On the flat top of a 42 mm wide actuator, all the leads of two motors meet on a small circuit board that needs a cover, which fitters can lift off without unplugging the leads inside. With the middle of the top as datum, the board is 25 mm wide, narrowed to 23.4 mm over its rearmost 6 mm, and reaches 42.5 mm to the rear and 30 mm to the front, with its plugs it stays below 13.6 mm, and a lead slot in the body ends 40.5 mm to the front; two M2.5 threads, 4.7 mm deep, lie 11 mm to each side of the middle, where the board is cut back to 6.8 mm from the centre line, from 7.2 mm behind the middle to 4.6 mm in front of it. The machine's plug enters from the rear and needs an opening 25 mm wide, the next module leaves 28 mm of height, and 800 covers are needed a year for indoor use.

The lead slot sets the length. The hollow must reach 40.5 mm from the middle, and a 2.5 mm wall makes the cover 86 mm long. The same wall and 1 mm of air beside the board make it 32 mm wide. It is hollowed from 6061 flat bar to 13.6 mm, and the crown is cut with a ball mill, rising from 16 mm at the ends to 18.5 mm.

Two posts inside, 7.4 mm wide and joined to the side walls, stand on the body, so the screws clamp metal on metal and do not bend the roof. They clear the cut-back board by 0.5 mm. The screw seats are 12 mm above the body, so an M2.5 × 16 screw takes 4 mm of the 4.7 mm thread.

The opening for the machine's plug runs right down to the rim. If it were a closed window, the board's socket would catch in it. As it is, the cover lifts straight off.

The part in build123d (millimetres):

```python
"""Cable cover."""

from build123d import *

COVER_SCREW_Y = 11
COVER_L, COVER_W, COVER_END_H, COVER_H, COVER_R = 86, 32, 16, 18.5, 1.2
COVER_WALL, COVER_ROOM, COVER_ROOM_R, POST_D, POST_R = 2.5, 13.6, 3.2, 7.4, 2.2
COVER_HOLE = 2.9
COVER_CBORE_D = 5.2
COVER_SEAT = 12
PORT_W, PORT_R = 25, 1.1  # opening for the machine's plug, down to the rim so that the cover lifts straight off


def cover_room():
    """The cover's hollow in plan, with a post for each screw."""
    with BuildSketch() as face:
        Rectangle(COVER_L - 2 * COVER_WALL, COVER_W - 2 * COVER_WALL)
        with Locations(*[(0, s * (COVER_SCREW_Y + POST_D / 2)) for s in (1, -1)]):
            SlotCenterToCenter(POST_D, POST_D, rotation=90, mode=Mode.SUBTRACT)
        fillet(face.vertices().filter_by(lambda v: abs(v.X) > POST_D), COVER_ROOM_R)
        fillet(face.vertices().filter_by(lambda v: abs(v.X) < POST_D and abs(v.Y) > COVER_SCREW_Y + 1), POST_R)
    return face.sketch


def port():
    """In the cover's rear end. It runs out past the rim."""
    with BuildSketch(Plane.YZ.offset(-COVER_L / 2)) as face:
        with Locations((0, COVER_ROOM)):
            RectangleRounded(PORT_W, COVER_ROOM + COVER_WALL, PORT_R, align=(Align.CENTER, Align.MAX))
    return face.sketch


with BuildPart() as cover:
    with BuildSketch(Plane.XZ):
        with BuildLine():
            Polyline((-COVER_L / 2, COVER_END_H), (-COVER_L / 2, 0), (COVER_L / 2, 0), (COVER_L / 2, COVER_END_H))
            ThreePointArc((COVER_L / 2, COVER_END_H), (0, COVER_H), (-COVER_L / 2, COVER_END_H))
        make_face()
    extrude(amount=COVER_W / 2, both=True)
    fillet(cover.edges() - cover.edges().group_by(Axis.Z)[0], COVER_R)
    extrude(cover_room(), COVER_ROOM, mode=Mode.SUBTRACT)
    with Locations(*[(0, s * COVER_SCREW_Y, COVER_H) for s in (1, -1)]):
        CounterBoreHole(COVER_HOLE / 2, COVER_CBORE_D / 2, COVER_H - COVER_SEAT)
    extrude(port(), COVER_WALL + COVER_ROOM_R, mode=Mode.SUBTRACT)

result = cover.part
```
